- Weather cover over the electronics of a washing drone; it lifts straight up for service.
- Datum: the drone's centre, and the height of the cover's lower edge.
- That edge presses on a 9 mm wide foam seal, an octagon with its outer edge 145 mm from the centre on the main sides and 171 on the diagonals.
- Four arms leave on the diagonals, axes 20 mm up. Each wears a rubber collar 162 to 172 mm out, 60 mm across its round top, with flanks flaring 5° downward.
- Four posts with M4 threads at (±60, ±60), tops 104 mm up.
- Inside: a plate reaching 136 and 161 mm, at 43 to 45.5 mm up.
- Outside: two antenna domes, 96 mm in diameter, centred 191 mm to left and right, from 95 mm up. They stay in place when the cover comes off.
- Sun, spray and detergent. 150 a year.

At 150 a year a steel mould would not pay, so the cover is vacuum formed from 4 mm ASA sheet, which stands sunlight, and then trimmed. Its surface is about 1,550 cm² on a footprint of 760, so forming halves the sheet, on average, to the 2 mm drawn. A male tool keeps the inside to size, and leaves the roof thicker than the skirt.

The domes leave 286 mm between them. The skirt is 284 across at its foot, so it lifts out with 1 mm to spare on each side. It leans in by 4 mm over 73 mm of height, about 3°, which frees it from the tool and still clears the inner plate by about 1.5 mm.

Above the skirt the roof slopes in to a flat 106 mm up. Its underside rests on the four posts, with 4.5 mm holes for their screws.

The arm notches are 59.5 mm across, a little under the collars, so they squeeze the rubber. Their flanks flare by the same 5° and come free as soon as the cover rises.

The part in FreeCAD (millimetres):

```python
"""Canopy."""

from math import cos, radians, sin, sqrt, tan
import FreeCAD as App
import Part
from FreeCAD import Vector

Z = Vector(0, 0, 1)
CLEAR = {3: 3.4, 4: 4.5, 5: 5.5, 6: 6.6, 8: 8.5, 12: 12.5}
ARM_Z = 541
ARM_ANGLES = (-45, 45, 135, 225)
CANOPY_Z = 521
CANOPY_T = 2
CANOPY_SKIRT = [(0, 142, 168, 12), (73, 138, 164, 12)]
CANOPY_ROOF = [(73, 138, 164, 12), (82, 131, 156, 14), (92, 116, 139, 18), (101, 96, 117, 22), (106, 76, 95, 26)]
CANOPY_H = CANOPY_ROOF[-1][0]
POSTS = [(sx * 60, sy * 60) for sx in (1, -1) for sy in (1, -1)]
COLLAR_R = 162
NOTCH_D = 59.5
NOTCH_FLARE = 5


def cross_hole(at, way, d):
    """Right through, on both sides of the point."""
    return Part.makeCylinder(d / 2, 80, at - way * 40, way)


def outline(corners, radius):
    """A closed wire through the corners, all rounded."""
    arcs = []
    for i, corner in enumerate(corners):
        back = (corners[i - 1] - corner).normalize()
        ahead = (corners[(i + 1) % len(corners)] - corner).normalize()
        half = back.getAngle(ahead) / 2
        reach = radius / tan(half)
        middle = corner + (back + ahead).normalize() * (radius / sin(half) - radius)
        arcs.append((corner + back * reach, middle, corner + ahead * reach))
    edges = []
    for arc, following in zip(arcs, arcs[1:] + arcs[:1]):
        edges.append(Part.Arc(*arc).toShape())
        edges.append(Part.LineSegment(arc[2], following[0]).toShape())
    return Part.Wire(edges)


def octagon(flats, faces, radius=10, z=0):
    cut = faces * sqrt(2) - flats
    corners = [
        (flats, cut), (cut, flats), (-cut, flats), (-flats, cut),
        (-flats, -cut), (-cut, -flats), (cut, -flats), (flats, -cut),
    ]
    return outline([Vector(x, y, z) for x, y in corners], radius)


def canopy_form(inset=0):
    """The canopy as a solid; with an inset, the room under it."""
    skirt = [octagon(flats - inset, faces - inset, r - inset, z - inset / 3 * bool(z)) for z, flats, faces, r in CANOPY_SKIRT]
    roof = [octagon(flats - inset * (1 - k / 5), faces - inset * (1 - k / 5), r - inset, z - inset * min(1, (1 + k) / 3)) for k, (z, flats, faces, r) in enumerate(CANOPY_ROOF)]
    return Part.makeLoft(skirt, True, False, False, 8).fuse(Part.makeLoft(roof, True, False, False, 8))


def arch(d, foot, x, z):
    """A circle on two flanks that flare down to the foot."""
    flare = radians(NOTCH_FLARE)
    side, rise = d / 2 * cos(flare), d / 2 * sin(flare)
    right = Vector(x, side, z + rise)
    left = Vector(x, -side, z + rise)
    right_foot = right + Vector(0, foot * tan(flare), -foot)
    left_foot = left + Vector(0, -foot * tan(flare), -foot)
    return Part.Face(Part.Wire([
        Part.Arc(right, Vector(x, 0, z + d / 2), left).toShape(),
        Part.LineSegment(left, left_foot).toShape(),
        Part.LineSegment(left_foot, right_foot).toShape(),
        Part.LineSegment(right_foot, right).toShape(),
    ]))


skin, room, axis = canopy_form(), canopy_form(CANOPY_T), ARM_Z - CANOPY_Z
notch = arch(NOTCH_D, 2 * axis, COLLAR_R - 25, axis).extrude(Vector(50, 0, 0))

part = skin.cut(room)
for angle in ARM_ANGLES:
    part = part.cut(notch.rotated(Vector(0, 0, 0), Z, angle))
for x, y in POSTS:
    part = part.cut(cross_hole(Vector(x, y, CANOPY_H), Z, CLEAR[4]))

result = part
Part.show(result)
```
